A toy pincer has two jaws that curl round an object. This piece forms the gripping side of both jaws and the bend that joins them, and it springs them open again.

- It holds nine parallel cross axles, 4.7 mm across with 1.8 mm arms, and they must not turn in it. From the first tip axle at (0, 0) they stand at (18.1, 15.7), (48.3, 24.5), (64.0, 22.9), (80.9, 6.8), (81.6, −8.9), (63.1, −34.2), (50.2, −43.7) and (42.4, −45.2) mm. Each axle may be turned to suit.
- Builders may add axles along it, every 8 mm.
- It bends in the plane of the jaws, up to 9° per 8 mm in normal closing, with about 200 N·mm per radian.
- The axles at (64.0, 22.9) and (80.9, 6.8) pull it with 5 N together.
- The next layer starts 8 mm above its underside.
- At rest it keeps this open shape; it can't be formed after moulding.
- 40,000 a year.

The piece has to be hinge, spring and axle holder at once, so I mould it in TPU as a row of beads. Counting 8 mm steps from axle to axle gives 21, hence 22 beads. Each has a cross hole, which also gives builders their extra places.

Beads are 7.4 mm across. Round notches leave necks of 2.1 to 2.3 mm, so the bending stays in the necks and the holes keep their shape. At 9° a neck carries 200 × 0.157 = 31 N·mm, or about 5 MPa on 2.2 × 7.8 mm. The 5 N pull adds 0.3 MPa.

The holes are 0.1 mm smaller than the axle, and the soft wall grips it. Each cross lies evenly between its two necks. The strip is moulded in the open curve, so it returns there without load. At 7.8 mm thick it clears the next layer by 0.2 mm. Sides have 0.6° of draft, and the rims are rounded by 0.3 mm.

The model, in build123d:

```python
"""Inner strip."""

import math
from itertools import accumulate
from build123d import *

pitch = 8
thick = 7.8                         # of a strip or beam
width = 7.4                         # of a beam, and across a bead
hole_d = 4.9
play = 0.2                          # of every running fit; it comes off the shaft
axle_d = hole_d - play
axle_arm = 1.8
grip = 0.1                          # a strip's cross hole is so much under the axle on its arms
cross_root_r = 0.6
draft = 0.6
edge_r = 0.3
notch_r = 0.7                       # between two beads; it leaves a neck of 2.3
inner_lie = 55
inner_headings = [97, 97, 94, 83, 80, 66, 56, 57, 41, 26, 14, -6, -21, -44, -56, -66, -77, -86, -84, -93, -114]


def step_to(point, heading, length=pitch):
    return point[0] + length * math.cos(math.radians(heading)), point[1] + length * math.sin(math.radians(heading))


def heading_of(a, b):
    return math.degrees(math.atan2(b[1] - a[1], b[0] - a[0]))


def row(start, headings, crosses=None):
    """The beads of a strip as (x, y, angle of the cross hole). A cross lies evenly between its necks, unless crosses names its angle."""
    centres = accumulate(headings, step_to, initial=start[:2])
    sides = [headings[0], *headings, headings[-1]]
    return [(*c, (crosses or {}).get(k, (sides[k] + sides[k + 1]) / 2)) for k, c in enumerate(centres)]


inner_beads = row((0, 0), [h - inner_lie for h in inner_headings])


def cross_section(across, arm, root_r):
    with BuildSketch() as section:
        Rectangle(2 * across, arm)
        Rectangle(arm, 2 * across)
        fillet(section.vertices().sort_by_distance((0, 0, 0))[:4], root_r)
        Circle(across / 2, mode=Mode.INTERSECT)
    return section.sketch


cross_hole = cross_section(axle_d - grip, axle_arm - grip, cross_root_r)


def rims(part):
    """The edges of a piece's bottom and top."""
    groups = part.edges().group_by(Axis.Z)
    return groups[0] + groups[-1]


def bead_outline(beads, z):
    """Round beads, with a round notch on each side of every neck. The draft narrows them with the height z."""
    reach = width / 2 + notch_r
    radius = width / 2 - z * math.tan(math.radians(draft))
    spread = math.degrees(math.acos(pitch / 2 / reach))
    rim = beads + beads[-2:0:-1]
    with BuildSketch(Plane.XY.offset(z)) as outline:
        with BuildLine():
            for before, bead, after in zip(rim[-1:] + rim, rim, rim[1:] + rim[:1]):
                arrive, leave = heading_of(bead, before) + spread, heading_of(bead, after) - spread
                ThreePointArc(*(step_to(bead, a, radius) for a in (arrive, arrive + (leave - arrive) % 360 / 2, leave)))
                ThreePointArc(step_to(bead, leave, radius), step_to(step_to(bead, leave, reach), leave + spread + 90, reach - radius),
                              step_to(after, leave + 2 * spread + 180, radius))
        make_face()
    return outline.sketch


beads = inner_beads

outlines = [bead_outline(beads, z) for z in (0, thick)]
with BuildSketch() as crosses:
    with Locations(*(Location((x, y), angle) for x, y, angle in beads)):
        add(cross_hole)
with BuildPart() as part:
    loft(outlines, ruled=True)
    fillet(rims(part), edge_r)
    extrude(crosses.sketch, thick, mode=Mode.SUBTRACT, clean=False)

result = part.part
```
